The pilot changes a drone's battery through this door, without tools. x and y are from the craft's centre, z from the floor.

- Opening: 36 wide, y -36 to 66, with its rim at z 104.3. The belly, some 27 wide with its surface at z 103, runs on before and behind it, and has a recess 1.4 long at each end. Along the sides the rim is the bare edge of a wall 1.1 thick.
- Hinge: a 2 mm pin along x at y -40.6, z 100.7, held fast in lugs 18 apart. Open to 170°, with the belly as stop.
- Rear catch: the belly skin's edge at y 70.5, upper face z 104.1, in a slot 17.8 wide with room up to z 119.
- The pack, 84 g, has its underside at z 105.8, and a foam pad of 26 x 30 x 2.5 at y -4 must press on it.
- Cooling air has to reach the pack.
- Nothing below z 90.
- 50,000 a year, outdoors.

The recess sets a plate 1.3 mm thick, flush with the belly, with 0.25 mm of play at both ends. Along the sides the plate covers the wall's edge. A plate over 100 mm long would bow under the foam, so two ribs run along its inside, and the two hinge knuckles run on outside as tapering ribs. The knuckles' heels meet the belly at 170° and stop the door.

The latch is moulded on: a U-shaped spring 16 mm wide and 1.4 mm thick that rises to z 118 and comes down to a thumb tab. The bending spreads over the whole U, so ASA can stand the 1.2 mm that the barb must move. The spring isn't bent when shut, because plastic under constant bending creeps.

The pad sits in a recess 0.2 mm deep and is squeezed by a third, to 1.7 mm. Sixteen slots of 10 x 2 mm let air in before and behind it.

The tool needs two slides, for the holes through the knuckles.

The model, in CadQuery:

```python
"""Battery door."""

from math import acos, cos, degrees, radians, sin, tan
import cadquery as cq

WALL = 1.1
BELLY_Z = 103
PIN_FREE = 2.15
CAMERA_W = 17.6
BAY_W = 36
BAY_FRONT = -36
BAY_REAR = 66
LEDGE = 1.4
DOOR_T, DOOR_PLAY, DOOR_PIVOT, DOOR_KNUCKLE_R, DOOR_KNUCKLE_T, DOOR_OPEN = 1.3, 0.25, (BAY_FRONT - 4.6, BELLY_Z - 2.3), 2.1, 3.5, 170
DOOR_HEEL, DOOR_RIB_L, DOOR_VENTS = 10, 100, [(x, y) for x in (-12, -2, 2, 12) for y in (-27, 19, 33, 47)]
BAY_Z = BELLY_Z + DOOR_T
DOOR_PARTING = BELLY_Z + DOOR_T - 0.3
LATCH_W, LATCH_T, LATCH_Y, LATCH_SPAN, LATCH_R, LATCH_TOP, BARB, BARB_W = 16, 1.4, BAY_REAR - 1.8, 6.2, 2.2, 118, 1.2, 9  # some 5 N on the tab frees it
PAD, PAD_R, PAD_Y, PAD_SEAT = (26, 30, 2.5), 1.5, -4, 0.2  # the battery squeezes the pad by a third


def slope(angle):
    return tan(radians(angle))


def polar(r, angle):
    return r * cos(radians(angle)), r * sin(radians(angle))


KNUCKLE_XS = [side * (CAMERA_W - DOOR_KNUCKLE_T) / 2 for side in (-1, 1)]
CATCH_Y, CATCH_Z = LATCH_Y + LATCH_SPAN + 0.1, BELLY_Z + WALL  # the edge of the belly's skin that the latch hooks over


def block(x0, x1, y0, y1, z0, z1, draft=0.0, r=0.0):
    """A box that has its size at z0 and narrows toward z1, with corners of radius r."""
    outline = cq.Sketch().rect(x1 - x0, y1 - y0)
    if r:
        outline = outline.vertices().fillet(r)
    plane = cq.Plane(origin=((x0 + x1) / 2, (y0 + y1) / 2, z0), xDir=(1, 0, 0), normal=(0, 0, z1 - z0))
    return cq.Workplane(plane).placeSketch(outline).extrude(abs(z1 - z0), taper=draft)


def rib(x0, x1, y0, y1, root, tip):
    """A drafted rib that has its size at the tip."""
    more = abs(tip - root) * slope(0.5)
    return block(x0 - more, x1 + more, y0 - more, y1 + more, root, tip, 0.5)


def slab(t, z, root):
    """A wall about the plane x = 0, t thick at height z and drafted so that it grows toward the root; a negative root makes it grow downward."""
    low, high = (t / 2 + root * way * 30 * slope(0.5) for way in (-1, 1))
    return (
        cq.Workplane("XZ")
        .polyline([(-low, z - 30), (low, z - 30), (high, z + 30), (-high, z + 30)])
        .close()
        .extrude(60, both=True)
    )


def latch_outline():
    """The U-spring at the door's rear edge, in y and z: up from the door, over, and down to a thumb tab."""
    y0, y1, t, r = LATCH_Y, LATCH_Y + LATCH_SPAN, LATCH_T, LATCH_R
    mid, bend = y0 + r + 0.25, LATCH_TOP - r
    return (
        cq.Workplane("YZ")
        .moveTo(mid + r - t, bend)
        .lineTo(y1 - t, BELLY_Z - 2)
        .lineTo(y1, BELLY_Z - 2)
        .lineTo(y1, BELLY_Z)
        .lineTo(mid + r, bend)
        .threePointArc((mid, LATCH_TOP), (mid - r, bend))
        .lineTo(y0, BELLY_Z)
        .lineTo(y0 + t + 0.1, BELLY_Z)
        .lineTo(mid - r + t, bend)
        .threePointArc((mid, LATCH_TOP - t), (mid + r - t, bend))
        .close()
    )


def latch_flanks():
    """The latch's width, drafted both ways from the door's parting line."""
    w, y0, y1 = LATCH_W / 2, LATCH_Y - 5, CATCH_Y + 10
    upper, lower = (block(-w, w, y0, y1, DOOR_PARTING, z, draft) for z, draft in ((LATCH_TOP + 1, 3), (BELLY_Z - 3, 1)))
    return upper.union(lower)


half, front, rear = BAY_W / 2 + LEDGE - DOOR_PLAY, BAY_FRONT - LEDGE + DOOR_PLAY, BAY_REAR + LEDGE - DOOR_PLAY
(py, pz), r = DOOR_PIVOT, DOOR_KNUCKLE_R
heel_y, heel_z = polar(DOOR_HEEL, 90 + degrees(acos((BELLY_Z - pz) / DOOR_HEEL)) + DOOR_OPEN)  # it meets the belly when the door is open

latch = latch_outline().extrude(LATCH_W, both=True).intersect(latch_flanks())

knuckle = (
    cq.Workplane("YZ")
    .moveTo(py, pz + r)
    .lineTo(front, pz + r)
    .lineTo(front, BELLY_Z + 0.3)
    .lineTo(py + DOOR_RIB_L, BELLY_Z + 0.3)
    .lineTo(py + DOOR_RIB_L, BELLY_Z - 0.5)
    .lineTo(py + heel_y, pz + heel_z)
    .lineTo(py, pz - r)
    .threePointArc((py - r, pz), (py, pz + r))
    .close()
    .moveTo(py, pz)
    .circle(PIN_FREE / 2)
    .extrude(DOOR_KNUCKLE_T, both=True)
    .intersect(slab(DOOR_KNUCKLE_T, pz + r, 1))
)

barb = (
    cq.Workplane("YZ")
    .polyline([
        (CATCH_Y - 0.7, CATCH_Z + 0.22),
        (CATCH_Y + BARB, CATCH_Z + 0.22),
        (CATCH_Y + BARB, CATCH_Z + 0.7),
        (CATCH_Y - 1.1, CATCH_Z + 4.8),
    ])
    .close()
    .extrude(BARB_W / 2, both=True)
)

notch = cq.Workplane("XY", origin=(0, LATCH_Y + 5.5, BELLY_Z)).rect(LATCH_W + 2, 10).extrude(DOOR_T)
vents = cq.Workplane("XY", origin=(0, 0, BELLY_Z)).pushPoints(DOOR_VENTS).slot2D(10, 2, 90).extrude(DOOR_T)
pad_seat = block(-PAD[0] / 2 - 0.4, PAD[0] / 2 + 0.4, -PAD[1] / 2 - 0.4, PAD[1] / 2 + 0.4, BAY_Z + 0.1, BAY_Z - PAD_SEAT, 10, PAD_R)

door = (
    cq.Workplane("XY", origin=(0, (front + rear) / 2, BELLY_Z))
    .rect(2 * half, rear - front)
    .extrude(DOOR_T)
    .edges("|Z")
    .fillet(2.3)
    .cut(notch)
    .cut(vents)
    .cut(pad_seat.translate((0, PAD_Y, 0)))
)
for x in (2 - BAY_W / 2, BAY_W / 2 - 2):
    door = door.union(rib(x - 0.45, x + 0.45, BAY_FRONT + 2, BAY_REAR - 2, BAY_Z - 0.3, BAY_Z + 1.2))
door = door.union(latch).union(barb)
for x in KNUCKLE_XS:
    door = door.union(knuckle.translate((x, 0, 0)))

result = door
```
